- Magnet body of a spring-applied holding brake inside a motor: it houses coil and springs, and pulls the armature back by 0.15 mm.
- Datum: the pole face, z away from the armature, outlet at 90°.
- Armature: flat steel, 67 mm outside, 3.8 mm thick.
- Coil on a bobbin 32.4 / 47.6 mm across and 13.6 long. A connector lug 7.2 mm wide runs out at 90° to radius 32.75.
- Six springs, 5.6 mm outside, at radius 28, every 60° from 0°. Each gives 40 N at 14.15 mm, measured to the armature's face with the brake applied (z = -0.15).
- Three M3 screws come from the front at radius 28, and three from behind at radius 26, all at 30°, 150° and 270°.
- Mounting face at z = 20, with a 38 mm pilot 2 mm high.
- A shaft of 15.5 mm turns through the middle; the housing's bore is 70.5 mm.
- 20,000 a year.

The coil has to beat 6 x 40 = 240 N, so the body must carry flux well and its pole faces must be flat. Pressing and sintering steel powder forms the coil's groove and its side slot without cutting. The mounting side is bored, the holes are drilled and tapped, and the pole faces are ground.

- The groove is 32 / 48 mm across and 14 deep, so the bobbin sits just below the poles. An 8 mm slot through the outer pole lets it in with its connector on.
- Spring pockets are 6 mm wide and 14 deep. With the 0.15 mm gap they set the springs' 14.15 mm.
- The rear recess is 2.2 mm deep, clear of the 2 mm pilot. It leaves 3.8 mm of iron behind the groove's inner part, as thick as the armature that carries the same flux.
- The outside is 67 mm, to match the armature and clear the housing by 1.75 mm all round. The 20 mm bore clears the shaft by 2.25.

The model, in FreeCAD:

```python
"""Brake yoke. Origin on its pole faces."""

import math

import FreeCAD as App
import Part
from FreeCAD import Vector

LEAD_IN = 0.5
PITCH = {2: 0.4, 3: 0.5, 4: 0.7, 5: 0.8}
BRAKE_D = 67
YOKE_L = 20
YOKE_BORE = 20
COIL_ID = 32
COIL_OD = 48
COIL_DEPTH = 14
LEAD_WAY_W = 8
BRAKE_PILOT_D, BRAKE_PILOT_L = 38, 2
BRAKE_BOLT_R = 28
BRAKE_MOUNT_R = 26
BRAKE_BOLT_ANGLE = 30
BRAKE_THREAD_L = 6.5
MOUNT_THREAD_L = 5
SPRINGS = 6
SPRING_POCKET_D = 6


def polar(radius, angle):
    return radius * math.cos(math.radians(angle)), radius * math.sin(math.radians(angle))


def slope(depth, draft):
    return depth * math.tan(math.radians(draft))


BRAKE_ANGLES = [BRAKE_BOLT_ANGLE + 120 * k for k in range(3)]
BRAKE_BOLTS = [polar(BRAKE_BOLT_R, a) for a in BRAKE_ANGLES]
BRAKE_MOUNTS = [polar(BRAKE_MOUNT_R, a) for a in BRAKE_ANGLES]
SPRING_SEATS = [polar(BRAKE_BOLT_R, 360 / SPRINGS * k) for k in range(SPRINGS)]


def tapped_hole(d, depth):
    """A blind tapped hole that runs down from z = 0: thread, run-out of the core hole, drill point."""
    core, drilled = (d - PITCH[d]) / 2, depth + drill_beyond(d)
    point = slope(core, 20)
    thread = Part.makeCylinder(d / 2, depth, Vector(0, 0, -depth))
    run_out = Part.makeCylinder(core, drilled, Vector(0, 0, -drilled))
    tip = Part.makeCone(0, core, point, Vector(0, 0, -drilled - point))
    return thread.multiFuse([run_out, tip]).removeSplitter()


def drill_beyond(d):
    """How far the core hole goes past the thread."""
    return round(1.6 * PITCH[d], 1)


def lead_way():
    """The opening toward the outlet in which the brake's socket and cores lie."""
    start = (COIL_ID + COIL_OD) / 4
    return Part.makeBox(LEAD_WAY_W, BRAKE_D / 2, COIL_DEPTH, Vector(-LEAD_WAY_W / 2, start, 0))


def yoke_groove():
    """The coil's groove, with a slot through the outer pole that lets the wound bobbin in with its socket on."""
    groove = Part.makeCylinder(COIL_OD / 2, COIL_DEPTH).cut(Part.makeCylinder(COIL_ID / 2, COIL_DEPTH))
    return groove.fuse(lead_way()).removeSplitter()


recess, floor = BRAKE_PILOT_D / 2, YOKE_L - BRAKE_PILOT_L - 0.2
yoke = Part.makeCylinder(BRAKE_D / 2, YOKE_L)
yoke = yoke.cut(Part.makeCylinder(YOKE_BORE / 2, YOKE_L))
yoke = yoke.cut(Part.makeCylinder(recess, YOKE_L - floor, Vector(0, 0, floor)))
yoke = yoke.cut(Part.makeCone(recess, recess + LEAD_IN, LEAD_IN, Vector(0, 0, YOKE_L - LEAD_IN)))
yoke = yoke.cut(yoke_groove())

for x, y in SPRING_SEATS:
    yoke = yoke.cut(Part.makeCylinder(SPRING_POCKET_D / 2, COIL_DEPTH, Vector(x, y, 0)))

bolt_hole = tapped_hole(3, BRAKE_THREAD_L).rotated(Vector(0, 0, 0), Vector(1, 0, 0), 180)
for x, y in BRAKE_BOLTS:
    yoke = yoke.cut(bolt_hole.translated(Vector(x, y, 0)))

mount_hole = tapped_hole(3, MOUNT_THREAD_L)
for x, y in BRAKE_MOUNTS:
    yoke = yoke.cut(mount_hole.translated(Vector(x, y, YOKE_L)))

result = yoke.removeSplitter()
Part.show(result)
```
